- Closes the front or the rear of an equipment bay against spray.
- Datum: the wall's middle.
- It stands between two plates, each 1.5 mm thick and 54 mm apart. Both have slots of 24.4 x 2 mm at 60 mm either side.
- Arm clamps limit it to 223 mm of width.
- Behind, its middle carries an emergency stop button with an M16 stem, pushed with up to 60 N. In front, a rubber seal for five leads sits there, made for a 16 mm hole in 1 mm sheet.
- Nothing may stand proud of the plates' outer faces.
- The upper plate goes on last.
- Needed: 240 a year, front and rear together.

Since the upper plate closes the bay, it can trap this wall, and no screws or bends are needed. Three tabs, 24 mm wide, stand in slots above and below. Over the tabs it measures 56.6 mm, which is 0.2 below each plate's outer face.

The lead seal asks for 1 mm sheet, which on the two outer tabs alone is too weak for the button. The plates hold the wall against a push only at the tabs, and the inner edges of the outer ones lie 96 mm apart. Taken as a strip 54 mm wide over that span, less the hole, it would bend under 60 x 96 / 4 = 1,440 N mm. That is about 229 MPa, above 5052's yield of some 190, so a hard push could leave the wall bent. The middle tab prevents this: the strip spans the 54 mm between the plates, and bends under 60 x 54 / 4 = 810 N mm, which is about 128 MPa. The plates have slots only for the outer tabs, so their designer is asked for one more, of 24.4 x 2 mm, midway between each pair. Without it the wall doesn't go in.

One 16.2 mm hole takes either the button or the seal, so front and rear share a part. The width is 221 mm, which leaves 1 mm at each clamp for sealant. It is a plain laser-cut blank.

CAD program (build123d, mm):

```python
"""End wall. Flat in xy; its tabs stand in the plates' slots."""

from build123d import *

CUT = Mode.SUBTRACT
PLATE_T = 1.5
BAY_H = 54
WALL_T = 1
END_WALL_L = 221
TAB_L = 24
END_TABS = (-60, 0, 60)  # the middle one holds the wall against a push on the stop button
END_HOLE = 16  # takes the stop button behind, and the seal of the nose's leads in front

with BuildPart() as wall:
    with BuildSketch():
        Rectangle(END_WALL_L, BAY_H)
        with Locations(*((x, 0) for x in END_TABS)):
            Rectangle(TAB_L, BAY_H + 2 * PLATE_T - 0.4)
        Circle(END_HOLE / 2 + 0.1, mode=CUT)
    extrude(amount=WALL_T)

result = wall.part
```
